Please design the end cover that closes two air cylinders in a rotary actuator and holds their stops and brake valves. We need 5,000 a year.

Measure x from the body's centreline, y from its underside, z from the joint face. The body is 78 x 37 mm; its top and underside are mounting faces. It has 25 mm bores at (±20.2, 18.5), 3 mm air passages at (±30.7, 31.5) and M6 threads at (0, 31.5) and (±33.5, 5.5).

Each piston's 10 mm nose comes 4.35 mm past the joint, ±1.05, and meets an M10 x 1 set screw. An 18 mm sealing washer under a lock nut seals that screw on the cover's outer face. A floating lip seal, 15.5 x 3.3 mm, grips the nose for its last 8 mm. Throttle valves, M6 x 0.5 with a 1 mm seat and a 5 x 1 mm O-ring under the head, stand in line with the passages.

Gasket cords 1.6 mm high run at 14.05 mm radius round each bore and 2.95 round each passage. Trapped air reaches 24 bar.

The cover must carry air through its own walls at 24 bar, so those walls are thick. A356 cast in a gravity die gives sounder thick metal than pressure die casting.

It is 16 mm thick and 77.6 x 36.2 mm, inside both mounting faces. Two 24.9 mm spigots, 7.5 mm long, centre it in the bores and bring the lip seals forward to meet the noses early. Each seal floats in a 16 x 3.6 mm groove. Behind it a 10.6 mm throat backs the seal's heel, with 0.3 mm round the nose.

One set of 2.3 mm drillings joins each passage to the pocket behind the seal. Another leads trapped air to the valve. They lie at different depths, 4 and 9.3 mm from the joint, so they do not meet. Six pressed balls close their mouths.

The gasket grooves are 1.2 mm deep and squeeze the cord by 25%. A cast pocket between the bores saves metal.

The model, in CadQuery:

```python
"""Adjuster cover."""

from math import atan2, degrees, hypot, radians, sqrt, tan
import cadquery as cq

SIDES = (1, -1)  # right, left, as seen from outside
LEAD_IN = 0.3  # chamfer at the mouths of threads and seats
STOP_THREAD = (10, 1)
VALVE_THREAD = (6, 0.5)
WIDTH = 78
HEIGHT = 37
AXIS_Z = HEIGHT / 2
BORE_X = 20.2
BORE_D = 25  # H9, bored to their pitch within 0.02
MOUTH_D = 26.5
PASSAGE_X, PASSAGE_Z = WIDTH / 2 - 8.3, HEIGHT - 5.5  # the cushion valves stand in line with the passages
NOSE_D = 10
COVER_T, COVER_W, COVER_H, COVER_CORNER, COVER_EDGE = 16, 77.6, 36.2, 1, 0.4  # it stands back from both mounting faces
COVER_BREAK = 0.25  # the tumbled edge of the milled outer face
OUTER_DRAFT, INNER_DRAFT = 1.2, 3
SCREW_INSET, SCREW_HOLE_D = 5.5, 6.4  # hole to ISO 273 fine
SCREW_X = WIDTH / 2 - SCREW_INSET
NOTCH_W, NOTCH_DEPTH = 11.7, 6.5
GROOVE_W = 1.6
GROOVE_DEPTH = 1.2
GASKET_R, LOOP_R = (MOUTH_D + GROOVE_W) / 2, 2.95  # centre lines round the bore's mouth and round the passage
LOOP_REACH = hypot(PASSAGE_X - BORE_X, PASSAGE_Z - AXIS_Z)
LOOP_LEAN = degrees(atan2(PASSAGE_X - BORE_X, PASSAGE_Z - AXIS_Z))
PANEL_W, PANEL_H, PANEL_Z, PANEL_DEPTH = 19, 6, 5, 0.4
SCALLOP_H, SCALLOP_DEPTH, SCALLOP_L = 8.5, 2.3, 9  # in each side, from the outer face to the ball's boss
SPIGOT_D, SPIGOT_L = BORE_D - 0.1, 7.5
POCKET_D, POCKET_FLOOR = 13, 6  # takes the piston's nose: this wide at its mouth, and at its floor where the air comes in
THROAT_D = NOSE_D + 0.6  # between the two: backs the cushion seal's heel against 24 bar
CUSHION_GROOVE_D, CUSHION_GROOVE_W, CUSHION_HEEL = 16, 3.6, 2.6  # the nose is sealed for the last 40 degrees
CORE_W, CORE_FROM, CORE_TO, CORE_DEPTH, CORE_BOSS_R, CORE_CORNER = 19, 3.4, 24, 12.5, 16.3, 1.5  # lightening pocket between the spigots
AIRWAY_D, AIRWAY_PAST = 2.3, 0.5  # each drilling runs on past the axis of the one that it meets
AIRWAY_POINT = AIRWAY_D / 2 / tan(radians(70))  # of a 140 degree drill
FEED_DRILLING = 4  # from the joint face: passage to nose pocket
BLEED_X, BLEED_DRILLING = 28.3, 9.3  # chamber to needle
BLEED_Z = 12.3  # the bleed hole passes under the feed drillings, with 4 of metal between
AIR_HOLE_D = 1.8  # the bleed holes, and the holes from the body's passages
BALL_SEAT_D = 2.45
BALL_SEAT_DEPTH = 2.3
VALVE_ROOM_DEPTH, VALVE_THREAD_DEPTH, NEEDLE_SEAT_D = 8.2, 6.2, 1
GLAND_D = 6.6
GLAND_DEPTH = 2
GLAND_MOUTH_D, GLAND_MOUTH_ANGLE = 7.2, 60  # gathers the free O-ring of 7
BORES = [(side * BORE_X, AXIS_Z) for side in SIDES]
PASSAGES = [(side * PASSAGE_X, PASSAGE_Z) for side in SIDES]
COVER_SCREWS = [(0, HEIGHT - SCREW_INSET), *((side * SCREW_X, SCREW_INSET) for side in SIDES)]
BLEEDS = [(side * BLEED_X, BLEED_Z) for side in SIDES]


def lean(height):
    """How far a cover's sides have drawn in at that height over the joint face."""
    return height * tan(radians(OUTER_DRAFT))


TOP_DRILLINGS = [((side * x, AXIS_Z + COVER_H / 2 - lean(z), z), (side * x, end, z))
                 for x, z, end in ((PASSAGE_X, FEED_DRILLING, AXIS_Z), (BLEED_X, BLEED_DRILLING, BLEED_Z)) for side in SIDES]
SIDE_DRILLINGS = [((side * (COVER_W / 2 - lean(FEED_DRILLING)), AXIS_Z, FEED_DRILLING), (side * (BORE_X + POCKET_D / 2), AXIS_Z, FEED_DRILLING))
                  for side in SIDES]

outside = cq.Workplane("XY", origin=(0, 0, COVER_T))
spigot_ends = cq.Workplane(cq.Plane((0, 0, -SPIGOT_L), (-1, 0, 0), (0, 0, -1)))


def rounded_rect(width, height, radius):
    return cq.Sketch().rect(width, height).vertices().fillet(radius)


def gasket_groove(width=GROOVE_W):
    """A ring round the bore with a loop toward +y round the passage."""
    outer, inner = 2 * LOOP_R + width, 2 * LOOP_R - width
    return (
        cq.Workplane("XY")
        .center(0, LOOP_REACH / 2)
        .slot2D(LOOP_REACH + outer, outer, 90)
        .slot2D(LOOP_REACH + inner, inner, 90)
        .extrude(GROOVE_DEPTH)
        .union(cq.Workplane("XY").circle(GASKET_R + width / 2).extrude(GROOVE_DEPTH))
        .cut(cq.Workplane("XY").circle(GASKET_R - width / 2).extrude(GROOVE_DEPTH))
    )


def cover_block():
    """The cover's drafted block with its screw notches."""
    block = (
        cq.Workplane("XY")
        .pushPoints([(0, AXIS_Z)])
        .placeSketch(rounded_rect(COVER_W, COVER_H, COVER_CORNER))
        .extrude(COVER_T, taper=OUTER_DRAFT)
        .faces(">Z").edges().fillet(COVER_BREAK)
    )
    # Room round the three cover screws, open to the nearest edges
    top_notch = (
        outside.pushPoints([(0, COVER_SCREWS[0][1] + NOTCH_W / 2)])
        .slot2D(2 * NOTCH_W, NOTCH_W, 90)
        .extrude(-NOTCH_DEPTH, taper=INNER_DRAFT)
    )
    block = block.cut(top_notch)
    for side in SIDES:
        notch = (
            outside.pushPoints([(side * (SCREW_X + NOTCH_W), SCREW_INSET - NOTCH_W)])
            .placeSketch(rounded_rect(3 * NOTCH_W, 3 * NOTCH_W, NOTCH_W / 2))
            .extrude(-NOTCH_DEPTH, taper=INNER_DRAFT)
        )
        block = block.cut(notch)
    return block


def adjuster_block():
    """The adjuster cover's outside, with its sunk panel and the scallops that run into the lower screws' notches."""
    panel = (
        outside.pushPoints([(0, PANEL_Z)])
        .placeSketch(rounded_rect(PANEL_W, PANEL_H, COVER_EDGE))
        .extrude(-PANEL_DEPTH)
    )
    block = cover_block().cut(panel)
    top = AXIS_Z + SCALLOP_H / 2
    for foot, depth in ((AXIS_Z - SCALLOP_H / 2, SCALLOP_L), (SCREW_INSET, NOTCH_DEPTH)):
        for side in SIDES:
            scallop = (
                outside.pushPoints([(side * COVER_W / 2, (foot + top) / 2)])
                .placeSketch(rounded_rect(2 * SCALLOP_DEPTH, top - foot, COVER_CORNER))
                .extrude(-depth, taper=INNER_DRAFT)
            )
            block = block.cut(scallop)
    return block


def adjuster_casting():
    """The adjuster cover without its spigots and holes."""
    waist = BORE_X - CORE_BOSS_R
    top_x = BORE_X - sqrt(CORE_BOSS_R**2 - (CORE_TO - AXIS_Z) ** 2)
    side_y = AXIS_Z - sqrt(CORE_BOSS_R**2 - (BORE_X - CORE_W / 2) ** 2)
    core = (
        cq.Sketch()
        .segment((-CORE_W / 2, CORE_FROM), (CORE_W / 2, CORE_FROM))
        .segment((CORE_W / 2, side_y))
        .arc((waist, AXIS_Z), (top_x, CORE_TO))
        .segment((-top_x, CORE_TO))
        .arc((-waist, AXIS_Z), (-CORE_W / 2, side_y))
        .close()
        .assemble()
        .vertices()
        .fillet(CORE_CORNER)
    )
    return adjuster_block().cut(cq.Workplane("XY").placeSketch(core).extrude(CORE_DEPTH, taper=INNER_DRAFT))


def drilling(mouth, end):
    """An airway from its ball seat at the mouth to the drill's point."""
    inward = cq.Vector(*end) - cq.Vector(*mouth)
    depth = inward.Length + AIRWAY_PAST
    seat_r = BALL_SEAT_D / 2
    return (
        cq.Workplane(cq.Plane(mouth, inward.cross(cq.Vector(0, 0, 1)), (0, 0, 1)))
        .polyline([
            (0, -BALL_SEAT_DEPTH),
            (seat_r + LEAD_IN, -BALL_SEAT_DEPTH),
            (seat_r + LEAD_IN, 0),
            (seat_r, LEAD_IN),
            (seat_r, BALL_SEAT_DEPTH),
            (AIRWAY_D / 2, BALL_SEAT_DEPTH),
            (AIRWAY_D / 2, depth),
            (0, depth + AIRWAY_POINT),
        ])
        .close()
        .revolve(360, (0, 0, 0), (0, 1, 0))
    )


cover = adjuster_casting()

# Each spigot rises inside a gasket and pilots in a bore
groove = gasket_groove()
spigot = cq.Workplane("XY").circle(SPIGOT_D / 2).extrude(-SPIGOT_L).faces("<Z").edges().chamfer(LEAD_IN)
for side in SIDES:
    place = (side * BORE_X, AXIS_Z, 0)
    cover = cover.cut(groove.rotate((0, 0, 0), (0, 0, 1), -side * LOOP_LEAN).translate(place))
    cover = cover.union(spigot.translate(place))

cover = (
    cover.copyWorkplane(spigot_ends)
    .pushPoints(BORES)
    .cskHole(POCKET_D, POCKET_D + 2 * LEAD_IN, 90, SPIGOT_L - CUSHION_HEEL)
    .pushPoints(BORES)
    .hole(THROAT_D, SPIGOT_L + POCKET_FLOOR)
    .pushPoints(BLEEDS)
    .hole(AIR_HOLE_D, SPIGOT_L + BLEED_DRILLING)
    .pushPoints(PASSAGES)
    .hole(AIR_HOLE_D, SPIGOT_L + FEED_DRILLING)
)

for z, d in ((-CUSHION_HEEL, CUSHION_GROOVE_D), (POCKET_FLOOR, POCKET_D)):  # the seal's groove, and the air's way round the nose
    cover = cover.cut(cq.Workplane("XY", origin=(0, 0, z)).pushPoints(BORES).circle(d / 2).extrude(-CUSHION_GROOVE_W))

cover = (
    cover.copyWorkplane(outside)
    .pushPoints(BORES)
    .cskHole(STOP_THREAD[0], STOP_THREAD[0] + LEAD_IN, 90, COVER_T)
    # gland, thread, valve room and the needle's seat
    .pushPoints(PASSAGES)
    .cskHole(GLAND_D, GLAND_MOUTH_D, GLAND_MOUTH_ANGLE, GLAND_DEPTH)
    .pushPoints(PASSAGES)
    .hole(VALVE_THREAD[0], VALVE_THREAD_DEPTH)
    .pushPoints(PASSAGES)
    .hole(VALVE_THREAD[0] - VALVE_THREAD[1], VALVE_ROOM_DEPTH)
    .pushPoints(PASSAGES)
    .hole(NEEDLE_SEAT_D, COVER_T - FEED_DRILLING)
    .pushPoints(COVER_SCREWS)
    .hole(SCREW_HOLE_D)
)

for mouth, end in TOP_DRILLINGS + SIDE_DRILLINGS:
    cover = cover.cut(drilling(mouth, end))

result = cover
```
